- Seals and anchors a servo's lead where it leaves the case, and holds down one end of the circuit board.
- Datum: floor of the cover's notch at the outer wall face; heights up, depths inward.
- Notch: 5.6 wide, 3.4 high up to the seam, in a 0.9 wall. The wall's inside is flat for 2.25 either side of the notch's middle, then curves inward at radius 3.8.
- The other case half closes it from above: its lip comes down to height 2.2, from depth 1.0 to 1.6.
- A 0.5 cord seam seal crosses above, in a rebate whose floor is at height 2.75, from depth 0.6.
- Lead: three wires side by side, each 1.3 across, centred at height 1.1.
- Board: upper face at height 0, end at depth 1.4.
- Water, grit, grease and tugs on the lead; 10,000 a year.

Sealing a three-wire ribbon in a square notch takes something soft that is squeezed on every side. Nitrile rubber stands the grease and can be moulded with all the steps in it; a side core forms the hole.

The neck is 6.2 mm wide for the 5.6 mm notch, so it is pressed by 0.3 mm a side. A flange 7.6 mm wide on each side of the wall keeps it from being pulled either way. The outer one is 0.6 mm thick with rounded edges. The inner one is drawn flat, so its ends are pressed 0.33 mm by the wall's curve; the rubber gives way there.

The top is stepped. It passes level under the seam seal and stands 0.3 mm into the lip, which presses it down. Inside, it reaches to a depth of 2.3 mm and 0.3 mm below the notch floor, so it bears on the last 0.9 mm of the board. The lip backs only the outer 0.2 mm of that; further in, the rubber presses by its own stiffness.

The hole has three lobes of 1.1 mm for the 1.3 mm wires. It grips each of them; how tightly the 0.5 mm slots between the lobes close has to be tested.

The model, in build123d:

```python
"""Grommet. Squeezed into the cover's notch, it steps under the seam seal and the lip, grips the lead and bears on the board's end.
Drawn free, with its origin on the notch's floor at the outer wall"""

from build123d import *

COVER_H = 7.7
WALL = 0.9
LIP_H = 1.2
REBATE_INSET = 0.6
REBATE_H = 0.65
BOARD_Z = 3.3
BOARD_T = 1
WIRE_D = 1.3
GROMMET_W, GROMMET_FLANGE, GROMMET_T, NOSE_L, WIRE_Z = 5.6, 1, 1.4, 0.6, 5.4
GROMMET_SQUEEZE, GRIP_D, GRIP_WEB = 0.3, 1.1, 0.5  # squeeze on each side of the neck, diameter of the hole's lobes, height of the slots between them
GROMMET_Z = BOARD_Z + BOARD_T


def level(z):
    return Plane.XY.offset(z)


def grip_outline():
    """The grommet's hole: a lobe for each wire of the ribbon."""
    with BuildSketch() as sketch:
        Rectangle(2 * WIRE_D, GRIP_WEB)
        with GridLocations(WIRE_D, 0, 3, 1):
            Circle(GRIP_D / 2)
    return sketch.sketch


height, flange_w = COVER_H - GROMMET_Z, GROMMET_W + 2 * GROMMET_FLANGE
with BuildPart() as grommet:
    with BuildSketch(Plane.YZ), Locations((0, height / 2)):
        RectangleRounded(flange_w, height + 2 * GROMMET_FLANGE, GROMMET_FLANGE)
    extrude(amount=NOSE_L)
    fillet(grommet.edges().group_by(Axis.X)[-1], NOSE_L / 2)
    with BuildSketch(level(-GROMMET_SQUEEZE)):
        Rectangle(WALL + GROMMET_T, GROMMET_W + 2 * GROMMET_SQUEEZE, align=(Align.MAX, Align.CENTER))
    extrude(amount=height + 2 * GROMMET_SQUEEZE)
    with BuildSketch(level(-GROMMET_SQUEEZE)), Locations((-WALL, 0)):
        Rectangle(GROMMET_T, flange_w, align=(Align.MAX, Align.CENTER))
    extrude(amount=height)
    for inset, step in ((REBATE_INSET, height - REBATE_H), (WALL, height - LIP_H + GROMMET_SQUEEZE)):
        with BuildSketch(level(step)), Locations((-inset, 0)):
            Rectangle(WALL + GROMMET_T, flange_w, align=(Align.MAX, Align.CENTER))
        extrude(amount=height, mode=Mode.SUBTRACT)
    with BuildSketch(Plane.YZ), Locations((0, WIRE_Z - GROMMET_Z)):
        add(grip_outline())
    extrude(amount=WALL + GROMMET_T, both=True, mode=Mode.SUBTRACT)

result = grommet.part
```
